A 4 mm round magnetic switch has to be clamped to the front of a small aluminium air cylinder, where it lies in a groove 4.2 mm wide and 0.8 deep, so that it can be slid to its switching point and then stays put. The groove's centre runs 4.8 mm to one side of two M2 threads, 3.4 deep and 9 mm apart, for screws 5 mm long; a second groove at right angles has threads 15 mm apart, and the same part must serve there too. Behind one of these threads an M3 screw crosses 3 mm under the face, and the clamp's screws must stay clear of it. The first groove ends at the cylinder's top, 4 mm past its upper thread, where a wider plate may be bolted on. The clamp may stand out 5 mm from the face, in dry indoor air; 6,000 a year.

The clamp should be a spring, so I mould it in PA6-GF30 with a thin roof over the switch. The channel is 3.1 mm high; with the groove's 0.8 that makes 3.9, and the 0.8 mm roof springs by 0.1 mm over the 4 mm switch.

The body is 10.1 x 21 mm and 3.9 high. Four holes in a line at 0, 6, 9 and 15 mm give both screw spacings: 0 and 9, or 6 and 15, for one groove, and the outer two for the other. With 0 and 9 the body passes the cylinder's top by 4 mm; under a plate that reaches over the front, use 6 and 15, which leave it 2 mm below the top. The screws sit in recessed seats 2.2 mm above the face, so 2.8 mm of each reaches into the 3.4 mm thread, 0.2 mm short of the M3 screw, and the heads end at 4.2 mm.

The mould parts at the seating face. One core forms the channel and the screw holes, and the outside has 1.5 degrees of draft. The roof falls toward the screws and stays as ribs between their seats. Two windows open the channel to the front.

The model, in FreeCAD:

```python
"""Sensor bracket."""

import math

import FreeCAD as App
import Part
from FreeCAD import Vector

EDGE = 0.3                      # fillet round the seats' floors
RIM = 0.25
GROOVE_W = 4.2
SENSOR_OFFSET = 4.8             # from the line of the bracket's screws
UPRIGHT_PITCH = 9
LYING_PITCH = 15
BRACKET_LEFT = -8.1
BRACKET_RIGHT = 2
BRACKET_FOOT = -4
BRACKET_L = 21
BRACKET_H = 3.9
BRACKET_ROOF = 0.8
BRACKET_RIDGE = -2.6            # where the roof starts to fall toward the screws
BRACKET_LIP = 2.6               # height at the right edge
BRACKET_BACK_R = 2.4
BRACKET_CORNER_R = 1.2
BRACKET_DRAFT = 1.5
BRACKET_HOLE_D = 2.4
BRACKET_HOLES = (0, LYING_PITCH - UPRIGHT_PITCH, UPRIGHT_PITCH, LYING_PITCH)
CHANNEL_R = 1.2
SEAT_H = 2.2                    # keeps a 5 mm screw clear of the M3 screw behind its thread
SEAT_ROOM = 2.2                 # round each screw
SEAT_R = 2
SEAT_DRAFT = 8
SEAT_BLEND = 0.2
SEAT_SPANS = [(0, 0), BRACKET_HOLES[1:3], (LYING_PITCH, BRACKET_L)]
WINDOW_W = 1.8
WINDOWS = [(0.5, 5.8), (8.8, 3.3)]      # centre, length


def end_rounded(square_x, round_x, y1, y2, r, z):
    """Rectangle with its two corners at round_x rounded."""
    side = math.copysign(r, round_x - square_x)
    x = round_x - side
    c = math.sqrt(0.5)
    a, b = Vector(square_x, y1, z), Vector(x, y1, z)
    d, e = Vector(round_x, y1 + r, z), Vector(round_x, y2 - r, z)
    f, g = Vector(x, y2, z), Vector(square_x, y2, z)
    return Part.Wire([
        Part.LineSegment(a, b).toShape(),
        Part.Arc(b, Vector(x + c * side, y1 + r - c * r, z), d).toShape(),
        Part.LineSegment(d, e).toShape(),
        Part.Arc(e, Vector(x + c * side, y2 - r + c * r, z), f).toShape(),
        Part.LineSegment(f, g).toShape(),
        Part.LineSegment(g, a).toShape(),
    ])


def slot(x, y, length, width, z):
    """Slot along Y, by its centre and overall length."""
    r = width / 2
    y1, y2 = y - length / 2 + r, y + length / 2 - r
    a, b = Vector(x - r, y1, z), Vector(x + r, y1, z)
    c, d = Vector(x + r, y2, z), Vector(x - r, y2, z)
    return Part.Wire([
        Part.Arc(a, Vector(x, y1 - r, z), b).toShape(),
        Part.LineSegment(b, c).toShape(),
        Part.Arc(c, Vector(x, y2 + r, z), d).toShape(),
        Part.LineSegment(d, a).toShape(),
    ])


def edges_at(shape, x, z, near=0.1):
    """Edges along Y that pass near x, z."""
    return [e for e in shape.Edges
            if all(abs(v.X - x) < near and abs(v.Z - z) < near for v in e.Vertexes)]


def bracket_channel():
    top = BRACKET_H - BRACKET_ROOF
    low = GROOVE_W / 2
    high = low - top * math.tan(math.radians(BRACKET_DRAFT))
    y = -2 * BRACKET_L
    section = Part.makePolygon([
        Vector(-SENSOR_OFFSET - low, y, 0),
        Vector(-SENSOR_OFFSET + low, y, 0),
        Vector(-SENSOR_OFFSET + high, y, top),
        Vector(-SENSOR_OFFSET - high, y, top),
        Vector(-SENSOR_OFFSET - low, y, 0),
    ])
    channel = Part.Face(section).extrude(Vector(0, 4 * BRACKET_L, 0))
    corners = edges_at(channel, -SENSOR_OFFSET - high, top) + edges_at(channel, -SENSOR_OFFSET + high, top)
    return channel.makeFillet(CHANNEL_R, corners)


def bracket_seats():
    seats = []
    for low, high in SEAT_SPANS:
        left, right = -SEAT_ROOM, 3 * SEAT_ROOM     # open past the bracket's right edge
        y1, y2 = low - SEAT_ROOM, high + SEAT_ROOM
        seat = Part.makeLoft([
            end_rounded(right, left, y1, y2, SEAT_R, SEAT_H),
            end_rounded(right + seat_spread, left - seat_spread, y1 - seat_spread, y2 + seat_spread,
                        SEAT_R + seat_spread, BRACKET_H),
        ], True, True)
        # the fillet runs on round the floor's tangent edges
        seats.append(seat.makeFillet(EDGE, edges_at(seat, left, SEAT_H)))
    return seats


inset = BRACKET_H * math.tan(math.radians(BRACKET_DRAFT))
seat_spread = (BRACKET_H - SEAT_H) * math.tan(math.radians(SEAT_DRAFT))
window_spread = BRACKET_H * math.tan(math.radians(BRACKET_DRAFT / 2))

bracket = Part.makeLoft([
    end_rounded(BRACKET_LEFT, BRACKET_RIGHT, BRACKET_FOOT, BRACKET_FOOT + BRACKET_L, BRACKET_CORNER_R, 0),
    end_rounded(BRACKET_LEFT + inset, BRACKET_RIGHT - inset, BRACKET_FOOT + inset, BRACKET_FOOT + BRACKET_L - inset,
                BRACKET_CORNER_R - inset, BRACKET_H),
], True, True)
bracket = bracket.makeFillet(BRACKET_BACK_R, edges_at(bracket, BRACKET_LEFT + inset, BRACKET_H))

# the roof falls toward the screws, and stays as ribs between their seats
roof = Part.Face(Part.makePolygon([
    Vector(BRACKET_RIDGE, -BRACKET_L, BRACKET_H),
    Vector(BRACKET_RIGHT, -BRACKET_L, BRACKET_LIP),
    Vector(BRACKET_RIGHT, -BRACKET_L, BRACKET_H),
    Vector(BRACKET_RIDGE, -BRACKET_L, BRACKET_H),
])).extrude(Vector(0, 2 * BRACKET_L, 0))
bracket = bracket.cut(roof)
bracket = bracket.makeFillet(BRACKET_BACK_R, edges_at(bracket, BRACKET_RIDGE, BRACKET_H))
bracket = bracket.makeFillet(RIM, edges_at(bracket, BRACKET_RIGHT, BRACKET_LIP))

for seat in bracket_seats():
    bracket = bracket.cut(seat)
bracket = bracket.makeFillet(SEAT_BLEND, edges_at(bracket, -SEAT_ROOM - seat_spread, BRACKET_H))

bracket = bracket.cut(bracket_channel())

for y, length in WINDOWS:
    window = Part.makeLoft([
        slot(-SENSOR_OFFSET, y, length, WINDOW_W, 0),
        slot(-SENSOR_OFFSET, y, length + 2 * window_spread, WINDOW_W + 2 * window_spread, BRACKET_H),
    ], True, True)
    bracket = bracket.cut(window)
bracket = bracket.makeFillet(RIM, edges_at(bracket, -SENSOR_OFFSET + WINDOW_W / 2 + window_spread, BRACKET_H))

for y in BRACKET_HOLES:
    bracket = bracket.cut(Part.makeCylinder(BRACKET_HOLE_D / 2, BRACKET_H, Vector(0, y, 0)))

result = bracket
Part.show(result)
```
